At the foot of a trailer jack, a fork joins the leg to its caster wheel. The leg is a steel tube, 48 mm outside and 44 mm inside; take the centre of its lower end as datum. The axle lies 59 mm behind and 103 mm below. It is an M12 bolt through a sleeve 61 mm long, which must end up clamped between the two sides. The wheel is 152 mm across and 50 mm wide, with a hub 60 mm long and 29 mm across. When the leg is wound up, a tube 54 mm in diameter ends 10 mm above the datum. The ground pushes up at the axle with 4,450 N, and water running down inside the leg has to get out. Plan for 60,000 a year, used outdoors.

One pressed piece does this without a welded joint between crown and legs. The fork is blanked from 3.5 mm S355 in a cold-forming grade, drawn over the crown with both legs folded down, then trimmed and pierced. The axle holes come last, so they line up. It is welded to the leg and zinc plated.

The crown is 66 by 84 mm. Its lips turn down 17 mm to stiffen it, and clear the tread by nearly 8 mm. A flat mound 50 mm across, pressed up 4 mm, seats the tube. A 10 mm hole in its middle drains the leg.

The legs are 59 mm apart at the top and step outward twice by 0.6 mm, to 61.4 mm at the axle. The steps let the fork leave its punch, and the sleeve slips in with 0.4 mm to spare until the bolt draws the legs onto it. Each 12.5 mm axle hole carries 2,225 N, about 53 MPa on the bolt's width.

The part in CadQuery (millimetres):

```python
"""Fork. The origin is level with the crown around the mound, 4 mm below the leg's lower end; z points up, and the axle lies toward -y."""

from math import pi, radians, tan
import cadquery as cq

WHEEL_R = 76
TRAIL, CROWN_Z, AXLE_HOLE = 59, 175, 12.5
FORK_T, FORK_W, CROWN_L, CROWN_R, CROWN_EDGE, LIP_H, LIP_ARCH = 3.5, 66, 84, 8, 6.5, 17, 2.5
MOUND_R, MOUND_H = 25, 4
DRAIN_D = 10
DROP, LEG_Y = CROWN_Z - WHEEL_R, CROWN_L / 2 - CROWN_R
LEG = [(LEG_Y, -LIP_H, 0), (-LEG_Y, -LIP_H, 0), (-LEG_Y, -LIP_H - FORK_T, 0), (-74.5, -88, 12), (-74.5, -123, 13), (LEG_Y, -70, 50)]
PANEL = [(45, -22, 0), (-27, -22, 7), (-56, -77, 0), (-56, -135, 0), (45, -135, 0)]
BORDER = [(45, -22, 0), (23, -22, 0), (23, -66, 42), (-33, -93, 4), (-90, -32, 0), (-90, -135, 0), (45, -135, 0)]
STEP, STEP_SLOPE = 0.6, 18  # the border below the embossed panel steps out again, so that the leg leaves the punch


def rounded(corners):
    """An outline from corners (x, y, radius)."""
    outline = cq.Wire.makePolygon([cq.Vector(x, y, 0) for x, y, _ in corners], close=True)
    for x, y, radius in corners:
        if radius:
            corner = min(outline.Vertices(), key=lambda v: (v.Center() - cq.Vector(x, y, 0)).Length)
            outline = outline.fillet2D(radius, [corner])
    return outline


def crown_form(inset, depth):
    """The solid under the fork's crown, less an even inset."""
    top, height = MOUND_R - inset * tan(pi / 8), MOUND_H + (CROWN_EDGE - inset) / 4
    mound = cq.Solid.makeCone(top + height, top, height, cq.Vector(0, 0, MOUND_H - inset - height))
    return (
        cq.Workplane("XY", origin=(0, 0, -depth))
        .rect(FORK_W - 2 * inset, CROWN_L - 2 * inset)
        .extrude(depth - inset)
        .edges("|Z")
        .fillet(CROWN_R - inset)
        .faces(">Z")
        .edges()
        .fillet(CROWN_EDGE - inset)
        .union(cq.Workplane(obj=mound).rotate((0, 0, 0), (0, 0, 1), 90))
    )


def embossing(inset):
    """Panel and border that stand out from the right leg's outside (inset 0) or inside."""
    side = cq.Plane.named("YZ", (FORK_W / 2 - inset, 0, 0)).location
    steps = cq.Workplane("YZ")
    for corners, height in ((PANEL, STEP), (BORDER, 2 * STEP)):
        base = rounded(corners)
        top = base.offset2D(-height / tan(radians(STEP_SLOPE)), "intersection")[0]
        top = top.moved(cq.Location(cq.Vector(0, 0, height)))
        steps = steps.union(cq.Workplane(obj=cq.Solid.makeLoft([base, top]).moved(side)))
    return steps


leg = (
    cq.Workplane("YZ")
    .placeSketch(
        cq.Sketch()
        .face(rounded(LEG))
        .push([(-TRAIL, -DROP)])
        .circle(AXLE_HOLE / 2, mode="s")
    )
    .extrude(FORK_W)
)

# the lips arch over the tread
arch = (
    cq.Workplane("XZ")
    .moveTo(CROWN_R - FORK_W / 2, -LIP_H)
    .threePointArc((0, LIP_ARCH - LIP_H), (FORK_W / 2 - CROWN_R, -LIP_H))
    .close()
    .extrude(CROWN_L, both=True)
)

fork = (
    cq.Workplane("XY")
    .box(FORK_T, 3 * DROP, 3 * DROP)
    .translate((FORK_W / 2 - FORK_T / 2, 0, 0))
    .union(embossing(0))
    .cut(embossing(FORK_T))
    .intersect(leg)
    .mirror("YZ", union=True)
    .union(crown_form(0, LIP_H))
    .cut(crown_form(FORK_T, LIP_H))
    .cut(arch)
    .faces(">Z")
    .workplane(origin=(0, 0, 0))
    .hole(DRAIN_D)
)

result = fork
```
